Two steel weapon discs need a core between them that takes the drive belt. One a year. Datum: the rotor's axis and the middle of the belt, in mm.

The discs' inner faces are at ±18.5. Four metal spacers, 8.5 across and 37 long, lie at radius 15.7, 90° apart; the disc bolts clamp on them, and the core holds them. Two 3 × 10 dowels per disc, at radius 17 and opposite each other, 45° from the spacers, must keep both discs in line. A loose tube, 12.5 across and 37 long, lies on the axis; the core must keep it central while the shaft is pushed through. Each disc carries a 10 × 22 × 6 bearing, flush with its inner face. The shaft does not turn, and the tube is clamped on it between the bearings' inner rings, so the core spins round the tube and must touch neither tube nor inner rings.

The belt is HTD 3M, 276 long and 6 wide, tensioned to 50 N a span. Its other pulley has 36 teeth and lies 74.7 away. It must be able to slip here when the weapon hits. Speed is 17,300 rpm, peak torque 0.38 N m.

Slip rules out teeth, so the belt runs on its tooth tips in a smooth groove. A 276 mm belt, stretched by 0.4 mm at 74.7 mm centres, needs a 46.2 mm pitch circle here. The tips lie 1.6 mm inside that, so the groove is 43 mm across, and 7 mm wide for the 6 mm belt.

Printed PA12 is light and strong enough: at 17,300 rpm its rim sees 1,010 × 1,812² × 0.023² = 1.8 MPa. The core is 36.7 mm long, 0.15 mm short at each end, so the bolts clamp the discs on the metal spacers and not on nylon.

Print accuracy will not do for fits. The four spacer seats are reamed to 8.4 mm for a light press, and the dowel holes are drilled through a jig, 5 mm deep. The bore is 19.6 mm to save weight. Two narrow lands of 13.1 mm, one near each end, hold the tube central to 0.3 mm, and run clear of it once the shaft is in. They stop 1 mm inside the core's ends, clear of the inner rings. Two pockets in each end, between the spacers, take out more mass.

The model, in build123d:

```python
"""Weapon hub."""

from collections import namedtuple
from functools import cache
from math import cos, radians, sin
from build123d import *

BOTTOM = (Align.CENTER, Align.CENTER, Align.MIN)
Bore = namedtuple("Bore", "at along d depth sink tap tap_depth", defaults=(0, 0, 0))
LEAD_IN = 0.4
SOFT_PRESS = 0.1                            # interference of a hole in plastic
DISC_Y = 18.5
TOOTH_ANGLE = 206
BOLT_R = 15.7
BOLT_COUNT = 4
BOLT_TURN = TOOTH_ANGLE - 45
DOWEL_D, DOWEL_L, DOWEL_R = 3, 10, 17       # two in each end of the hub
DOWEL_SEAT = DOWEL_D - 0.05
HUB_D, HUB_BORE, GROOVE_D, GROOVE_W = 46, 19.6, 43, 7
HUB_HALF = DISC_Y - 0.15                    # short of the spacers, on which the discs are clamped
HUB_SPACER_D = 8.5
HUB_SPACER_SEAT = HUB_SPACER_D - SOFT_PRESS
HUB_POCKET_D, HUB_POCKET_DEPTH = 8, 12      # two in each end, between the spacers
TUBE_D = 12.5
HUB_LAND_D, HUB_LAND_W = TUBE_D + 0.6, 2    # holds the inner spacer in line for the shaft


def polar(r, angle, centre=(0, 0)):
    return centre[0] + r * cos(radians(angle)), centre[1] + r * sin(radians(angle))


DISC_BOLTS = [polar(BOLT_R, BOLT_TURN + k * 360 / BOLT_COUNT) for k in range(BOLT_COUNT)]
DOWELS = [polar(DOWEL_R, TOOTH_ANGLE + way * 90) for way in (1, -1)]


def rod(d, z0, z1, at=((0, 0),), mode=Mode.ADD):
    with Locations(*[(*p, z0) for p in at]):
        Cylinder(d / 2, z1 - z0, align=BOTTOM, mode=mode)


def bore(d, z0, z1, at=((0, 0),)):
    rod(d, z0, z1, at, Mode.SUBTRACT)


def lead_in(d, z, way, at=((0, 0),), size=LEAD_IN):
    """Chamfers the mouth of a bore at z, which opens toward way (1 or -1)."""
    with Locations(*[Location((*p, z), (90 + 90 * way, 0, 0)) for p in at]):
        Cone(d / 2 + size, d / 2 - 0.2, size + 0.2, align=BOTTOM, mode=Mode.SUBTRACT)


def turned(profile, mode=Mode.ADD):
    """Revolves a profile of (radius, z) about Z."""
    extent = Face(Wire.make_polygon([(r, 0, z) for r, z in profile]))
    revolve(extent, Axis.Z, mode=mode)


def drill(bores):
    """Cuts drilled holes, with their points, countersinks and threads."""
    for b in bores:
        with Locations(Plane(b.at, z_dir=b.along).location):
            Cylinder(b.d / 2, b.depth, align=BOTTOM, mode=Mode.SUBTRACT)
            with Locations((0, 0, b.depth)):
                Cone(b.d / 2, 0, 0.3 * b.d, align=BOTTOM, mode=Mode.SUBTRACT)
            if b.sink:
                Cone(b.sink / 2, 0, b.sink / 2, align=BOTTOM, mode=Mode.SUBTRACT)
            if b.tap:
                Cylinder(b.tap / 2, b.tap_depth, align=BOTTOM, mode=Mode.SUBTRACT)


DOWEL_BORES = [Bore((*at, way * HUB_HALF), (0, 0, -way), DOWEL_SEAT, DOWEL_L / 2) for way in (1, -1) for at in DOWELS]


@cache
def make_weapon_hub():
    """The belt runs on the tips of its teeth in a smooth groove, and slips there on a hit. Dowels put both discs, and so their bearings, in line."""
    r, g, w, hollow, land = HUB_D / 2, GROOVE_D / 2, GROOVE_W / 2, HUB_BORE / 2, HUB_LAND_D / 2
    mouth = HUB_HALF - 1                    # clear of the bearing's inner ring
    half = [(hollow, mouth - 1 - HUB_LAND_W - (hollow - land)), (land, mouth - 1 - HUB_LAND_W), (land, mouth - 1), (land + 1, mouth), (hollow, mouth),
            (hollow, HUB_HALF), (r - LEAD_IN, HUB_HALF), (r, HUB_HALF - LEAD_IN), (r, w + 0.6), (g, w)]
    with BuildPart() as p:
        turned(half + [(a, -z) for a, z in reversed(half)])
        bore(HUB_SPACER_SEAT, -HUB_HALF, HUB_HALF, DISC_BOLTS)
        lead_in(HUB_SPACER_SEAT, HUB_HALF, 1, DISC_BOLTS)
        for way in (1, -1):
            bore(HUB_POCKET_D, *sorted((way * HUB_HALF, way * (HUB_HALF - HUB_POCKET_DEPTH))), [polar(BOLT_R, TOOTH_ANGLE + a) for a in (0, 180)])
        drill(DOWEL_BORES)
    return p.part


result = make_weapon_hub()
```
